- Turns a micro servo's swing into a straight push on a plunger that presses on the wearer's skin.
- Datum: the servo's output axis, heights from the top of its mounting posts.
- Horn: two arms, 28 mm overall, 5 x 1.5 mm, underside at 13.5 mm, hub Ø7.2 mm, holes Ø2.3 mm at 12 mm each way for two 2.2 x 6.5 mm tapping screws.
- Servo lid under it: a collar up to 10.8 mm high that reaches 9.4 mm from the axis; beyond it the lid lies at 6.8 mm.
- Plunger: its line passes 12.5 mm from the axis, at a height of 12.5 mm, and ends in a screw head 5.5 mm across flats.
- Motion: in 40 degrees the head's face goes from 4.2 mm short of the axis to 4.9 mm past it. The nearer arm meanwhile goes from 139 to 99 degrees off the push direction.
- Servo stall: 0.18 N m.
- Five a year, indoors.

The push must stay near the plunger's line, or the plunger jams in its guide. A round nose of 3 mm radius, 13.5 mm from the axis and 17 degrees off the horn's arm, stays within about 1 mm of that line over the 40 degrees. At rest it stands 11.4 mm off the axis across the push, so a stalled servo gives 0.18 / 0.0114 = 16 N.

The lever lies under the horn, in the 2.7 mm above the collar. It keeps 0.4 mm clear of that, which leaves 2.3 mm of plastic. Outside a 9.7 mm sweep there is more height, so there two bosses go down to 8.5 mm and give the horn's screws their thread. The screws carry the load, as they have only 0.05 mm of play in the horn's holes. Neither sees more than the 16 N of the push, which on 5 mm of thread is 16 / (2.2 x 5) = 1.5 MPa, little for the plastic. A rim along one edge of the horn's bed stands 0.2 mm off the horn and catches it if the screws give.

These steps in height suit sintered PA12, and the load is small for it.

The model, in CadQuery:

```python
"""Lever. In the horn's frame: it lies under the horn and along its rear edge, and has a nose at its outer end."""

import math

import cadquery as cq

PILOT_D = 1.75
SERVO_COLLAR_TOP = 10.8
HORN_REACH = 14
HORN_HOLE_AT = 12
HORN_Z = 13.5
HORN_HUB_D = 7.2
LEVER_Z = 8.5
LEVER_TOP = 16.5
LEVER_W = 7
LEVER_SWEEP_R = 9.7
CAM_AT, CAM_R = (13.5, 163), 3  # the nose on its outer end, which pushes the plunger square onto the skin: radius and angle on the horn
CAM = (CAM_AT[0] * math.cos(math.radians(CAM_AT[1])), CAM_AT[0] * math.sin(math.radians(CAM_AT[1])))  # in the horn's frame

floor, bosses = SERVO_COLLAR_TOP + 0.4, [(side * HORN_HOLE_AT, 0) for side in (-1, 1)]

nose = cq.Workplane("XY", origin=(0, 0, LEVER_Z)).moveTo(*CAM).circle(CAM_R).extrude(LEVER_TOP - LEVER_Z)
sweep = cq.Workplane("XY").circle(LEVER_SWEEP_R).extrude(floor)
hub = cq.Workplane("XY", origin=(0, 0, floor)).circle(6).extrude(LEVER_TOP - floor)
arm = (
    cq.Workplane("XY", origin=(0, 0.5, floor))
    .slot2D(2 * HORN_REACH + 4, LEVER_W)
    .extrude(LEVER_TOP - floor)
)
# the horn's bed, whose rim catches the horn if the screws give
bed = cq.Workplane("XY", origin=(0, -7, HORN_Z)).box(
    2 * HORN_REACH + 0.4, 7 + 5.4 / 2, LEVER_TOP - HORN_Z, centered=(True, False, False)
)
pilots = cq.Workplane("XY", origin=(0, 0, LEVER_Z)).pushPoints(bosses).circle(PILOT_D / 2).extrude(LEVER_TOP)
hub_hole = cq.Workplane("XY").circle(HORN_HUB_D / 2 + 0.15).extrude(LEVER_TOP)

lever = (
    cq.Workplane("XY", origin=(0, 0, LEVER_Z))
    .pushPoints(bosses)
    .circle(LEVER_W / 2 - 0.6)
    .extrude(HORN_Z - LEVER_Z)
    .union(nose)
    .cut(sweep)
    .union(arm.union(hub))
    .cut(bed)
    .cut(pilots)
    .cut(hub_hole)
)

result = lever
```
